An operator's screen hangs from a swivelling arm. This part joins the screen to the square block under the arm's end.

Datum: centre of the screen's hole pattern.
- Screen: VESA 100, four M4 threads, a flat back, 4.3 kg, its centre of mass 25 mm in front
- Block: 30 mm wide, with M4 threads 12 mm above and 12 mm below centre
- Arm: 28 mm wide, its underside 47 mm above centre; its end comes within 1 mm of the plane of the block's front face
- The screen's screws go in from behind, after this part is on the block
- In plain view of staff; 300 a year

A flat 3 mm plate of S235, laser cut and painted, spans both hole patterns. It is 120 mm square, which leaves 10 mm beyond the centres of the screen's four holes.

The screen lies flat against it, so the two screws into the block are countersunk from the screen's side. Their sinks are 2.2 mm deep, which 3 mm sheet just holds. The four outer holes are plain 4.5 mm, easy to reach past the 30 mm block.

A full square would pass within 1 mm of the arm's end and could rub. The top edge therefore has a notch 80 mm wide, down to 38 mm above centre, 9 mm below the arm. The corners beside it still reach the upper screen screws.

The load is small: with the plate's thickness, 42 N x 28 mm over screws 24 mm apart pulls one of them with 49 N.

The model, in OpenSCAD:

```openscad
// Vesa plate.

$fn = 96;

VESA = 100;
VESA_T = 3;
CLEAR = 4.5;  // M4
HEAD = 2.24 * 4;
eps = 0.01;

module outline() {
    // rounds the two inner corners of the notch
    offset(r = -6) offset(delta = 6) {
        hull() {
            for (x = [-52, 52]) translate([x, -52]) circle(8);
            translate([-60, 0]) square([120, 38]);
        }
        for (side = [0, 1]) mirror([side, 0]) hull() {
            translate([52, 52]) circle(8);
            translate([44, 56]) circle(4);
            translate([40, 0]) square([20, 1]);
        }
    }
}

module hole() {
    translate([0, 0, -eps]) cylinder(d = CLEAR, h = VESA_T + 2 * eps);
}

// For ISO 10642 heads.
module countersunk() {
    depth = (HEAD - CLEAR) / 2;
    hole();
    translate([0, 0, VESA_T - depth - eps])
        cylinder(r1 = CLEAR / 2 - eps, r2 = HEAD / 2 + eps, h = depth + 2 * eps);
}

// VESA 100
translate([0, VESA_T, 0]) rotate([90, 0, 0]) difference() {
    linear_extrude(VESA_T) outline();
    for (x = [-1, 1], y = [-1, 1])
        translate([x * VESA / 2, y * VESA / 2, 0]) hole();
    for (y = [-12, 12])
        translate([0, y, 0]) countersunk();
}
```
